We need the control panel that closes the top of a robot mower's deck over its display, dial and buzzer. Hose water must stay out, and the sun shines on it all summer.

Origin: the dial's axis; x aft, z up from four screw seats in the deck at x −2 and 42, y ±54, open from below. The recess crosses the whole deck, x −12.6 to 51.5, about 210 mm wide in front and 179 behind; the deck's surface is at z 11. The recess is 3.45 mm deep and runs down the deck's sides to z 2.2 in front and −3.3 behind. The seats lie in wells 6.9 mm wide at the foot, with holes for 2.9 mm screws. Inside is an opening, x −6 to 44.8, y ±41, with a soft foam strip 3 mm wide and 2 thick round it, to be squeezed by about a third.

The LCD hangs from you: holes at x 10.5 and 41.5, y ±37.5, board face at z −0.6, top of its frame at z 7, view 16 × 64 mm centred on x 26, behind a 24 × 69 × 1 window. The dial's 9.5 mm hub turns through you with a 9 × 2 O-ring. The dial's head is hollow underneath, 16 mm wide and up to z 14, and pushes down by 0.5 mm. The buzzer sounds at y 24 behind a 10 mm membrane. Yearly: 30,000.

Water is the main problem, so every opening gets its own seal and the four screws stay outside the foam. Their bosses reach the deck's seats, which fixes the gap over the foam at 1.25 mm.

The panel is a 2.2 mm skin that continues the deck's surface, injection moulded in black ASA for sunlight. Foam pushing up between screws 108 mm apart would bow so thin a skin. Two ribs across the panel, between the LCD's posts, stop that. They are 1.3 mm thick at the root, about 60% of the skin, to avoid sink marks on the visible face.

The LCD hangs on four posts for 2.2 mm screws. A flat pad behind the 17 × 64 mm view takes the bonded window, and the view's edges flare outward. Round the dial a collar stands about 2 mm proud, with a 12.7 mm seat for the O-ring, so standing water doesn't reach it at once. Three 1.6 mm holes let the buzzer out above a flat pad for the membrane.

CAD program (FreeCAD, mm):

```python
"""Console. The origin here is 77 mm ahead of the dial's axis and 199 mm below the deck's screw seats."""

import math
import FreeCAD as App
import Part
from FreeCAD import Vector

DECK_FOOT_Z = 140
DECK = [(-136, 39, 4, 21.5, 201, 2.8, 8), (-118, 42, 4, 24.5, 208, 2.8, 8), (-100, 49, 3, 29, 212.6, 2.3, 8), (-80, 60, 2, 38, 213.4, 1.6, 6), (-58, 72, 1, 51.5, 212.4, 1, 4.5),
        (-35, 83, 0.3, 67, 211.4, 0.6, 4), (-10, 98, 0.3, 86, 210.4, 0.5, 4), (15, 112, 0.3, 103, 209.8, 0.4, 4), (40, 116, 0.3, 107.5, 209.7, 0.4, 4), (65, 113, 0.3, 105, 209.7, 0.4, 4),
        (100, 104, 0.3, 96, 209.7, 0.4, 4), (135, 96, 0.3, 88, 209.7, 0.4, 4), (165, 93.5, 0.3, 85.5, 209.7, 0.4, 4), (200, 91, 0.3, 83, 209.7, 0.4, 4), (235, 87.5, 0.3, 79.5, 209.7, 0.4, 4), (270, 83, 0.3, 75, 209.7, 0.4, 4)]
CONSOLE, CONSOLE_WALL = [(64.8, 201.5), (128, 196), (128.4, 220), (64.5, 220)], 2.2
PILOT = {2.2: 1.7, 2.9: 2.3, 3.5: 2.8}
BOSS = {2.2: 4.4, 2.9: 6, 3.5: 7.2}
DIAL_X = 77
LCD_X = 103
LCD_Z = 198.4
LCD_HOLES = (31, 75)
CONSOLE_SCREWS = [(x, y) for x in (75, 119) for y in (-54, 54)]
CONSOLE_SEAT_Z = 199
CONSOLE_RIB_T, CONSOLE_RIB_Z = 1.1, 200  # two ribs keep the console from bowing off its gasket
DIAL_COLLAR_TOP, DIAL_SEAL_SEAT, SOUND_AT, SOUND_Z = 212.2, (12.7, 2.6), (77, 24), 207  # the seat is for an O-ring 9 x 2


def tan(degrees):
    return math.tan(math.radians(degrees))


def polar(r, degrees, at=(0, 0)):
    return (at[0] + r * math.cos(math.radians(degrees)), at[1] + r * math.sin(math.radians(degrees)))


def shifted(points, d):
    """A line of points moved by d to its right, mitred at the corners."""
    def normal(a, b):
        length = math.dist(a, b)
        return (b[1] - a[1]) / length, (a[0] - b[0]) / length
    n, out = len(points), []
    for i, p in enumerate(points):
        u = normal(points[i - 1], p) if i else normal(p, points[1])
        v = normal(p, points[i + 1]) if i < n - 1 else u
        k = d / (1 + u[0] * v[0] + u[1] * v[1])
        out.append((p[0] + (u[0] + v[0]) * k, p[1] + (u[1] + v[1]) * k))
    return out


def rectangle(a0, a1, b0, b1, r, z, grow=0.0):
    """A rectangle at height z with corners of radius r, grown outward."""
    a0, a1, b0, b1 = a0 - grow, a1 + grow, b0 - grow, b1 + grow
    if not r:
        return Part.makePolygon([Vector(a0, b0, z), Vector(a1, b0, z), Vector(a1, b1, z), Vector(a0, b1, z), Vector(a0, b0, z)])
    r = max(r + grow, 0.3)
    centres = [(a0 + r, b0 + r, 180), (a1 - r, b0 + r, 270), (a1 - r, b1 - r, 0), (a0 + r, b1 - r, 90)]
    ends = [[Vector(*polar(r, start + turn, (a, b)), z) for turn in (0, 45, 90)] for a, b, start in centres]
    edges = []
    for a, b in zip(ends, ends[1:] + ends[:1]):
        edges += [Part.Arc(*a).toShape(), Part.makeLine(a[2], b[0])]
    return Part.Wire(edges)


def prism(a0, a1, b0, b1, r, start, end, draft, grow=0.0):
    """A rectangle drawn from start to end; it narrows on the way by the draft."""
    return Part.makeLoft([rectangle(a0, a1, b0, b1, r, start, grow),
                          rectangle(a0, a1, b0, b1, r, end, grow - abs(end - start) * tan(draft))], True, True)


def peg(at, d, start, end, draft=0.0):
    """A round pin of diameter d at start, which narrows toward end by the draft."""
    base, height = Vector(at[0], at[1], start), abs(end - start)
    direction = Vector(0, 0, 1 if end > start else -1)
    if draft:
        return Part.makeCone(d / 2, d / 2 - height * tan(draft), height, base, direction)
    return Part.makeCylinder(d / 2, height, base, direction)


def boss(at, screw, root, tip):
    """A screw boss with a degree of draft."""
    return peg(at, BOSS[screw] + 2 * abs(tip - root) * tan(1), root, tip, 1)


def pilot(at, screw, mouth, floor):
    """The cored hole that a screw for plastics cuts its thread in."""
    return peg(at, PILOT[screw], mouth, floor, 0.5)


def rib(x, y, t, root, tip):
    """A rib from -y to y, t thick at its tip."""
    return prism(x - t / 2, x + t / 2, -y, y, 0, root, tip, 0.6, abs(tip - root) * tan(0.6))


def bend(*poles):
    curve = Part.BezierCurve()
    curve.setPoles(list(poles))
    return curve.toShape()


def deck_section(row, inset, lean):
    x, foot, bulge, top, z, crown, r = row
    half = [(foot, DECK_FOOT_Z), ((foot + top) / 2 + 2 * bulge, (DECK_FOOT_Z + z) / 2), (top, z)]
    f, s, c, t = shifted([*half, (0, z + 2 * crown), (-top, z)], -inset)[:4]
    f, s, c = (Vector(x, y - inset * lean, h) for y, h in (f, s, c))
    t, r = Vector(x, 0, t[1]), max(r - 0.7 * inset, 0.8)
    a, b = c + (s - c).normalize() * r, c + (t - c).normalize() * r
    flip = lambda *points: [Vector(p.x, -p.y, p.z) for p in points]
    return Part.Wire([bend(f, s, a), bend(a, c, b), bend(b, t, *flip(b)), bend(*flip(b, c, a)), bend(*flip(a, s, f)), Part.makeLine(*flip(f), f)])


def deck_loft(inset=0.0):
    near = [(DECK[max(k - 1, 0)], DECK[min(k + 1, len(DECK) - 1)]) for k in range(len(DECK))]
    sections = [deck_section(row, inset, math.hypot(1, (b[3] - a[3]) / (b[0] - a[0])) - 1) for row, (a, b) in zip(DECK, near)]
    return Part.makeLoft(sections, True, False, False, 8)


def console_band():
    points = [Vector(x, -130, z) for x, z in CONSOLE]
    return Part.Face(Part.makePolygon(points + points[:1])).extrude(Vector(0, 260, 0))


def console_window():
    return prism(LCD_X - 8.5, LCD_X + 8.5, -32, 32, 2, 206, 212, -12)


lcd_posts = [(LCD_X + a * LCD_HOLES[0] / 2, b * LCD_HOLES[1] / 2) for a in (-1, 1) for b in (-1, 1)]

console = deck_loft().common(console_band())
console = console.cut(deck_loft(CONSOLE_WALL))

added = [prism(LCD_X - 12.5, LCD_X + 12.5, -35, 35, 1, 209, LCD_Z + 9, 2)]
added += [boss(p, 2.2, 209, LCD_Z) for p in lcd_posts]
added += [boss(p, 2.9, 209, CONSOLE_SEAT_Z) for p in CONSOLE_SCREWS]
added += [rib(x, y, CONSOLE_RIB_T, 209, CONSOLE_RIB_Z) for x, y in lcd_posts if y > 0]
added += [peg((DIAL_X, 0), 15.4, 209, DIAL_COLLAR_TOP, 1), peg(SOUND_AT, 11, 209, SOUND_Z, 2)]  # a collar for the dial's seal and a pad for the sound membrane
console = console.multiFuse(added).removeSplitter()

for hole in [console_window(), peg((DIAL_X, 0), 10.6, 205, 212), peg((DIAL_X, 0), DIAL_SEAL_SEAT[0], DIAL_COLLAR_TOP - DIAL_SEAL_SEAT[1], DIAL_COLLAR_TOP)]:
    console = console.cut(hole)
console = console.cut([peg(polar(1.7, a, SOUND_AT), 1.6, 205, 212) for a in (0, 120, 240)])
console = console.cut([pilot(p, 2.2, LCD_Z, 208) for p in lcd_posts] + [pilot(p, 2.9, CONSOLE_SEAT_Z, 208) for p in CONSOLE_SCREWS])

result = console
Part.show(result)
```
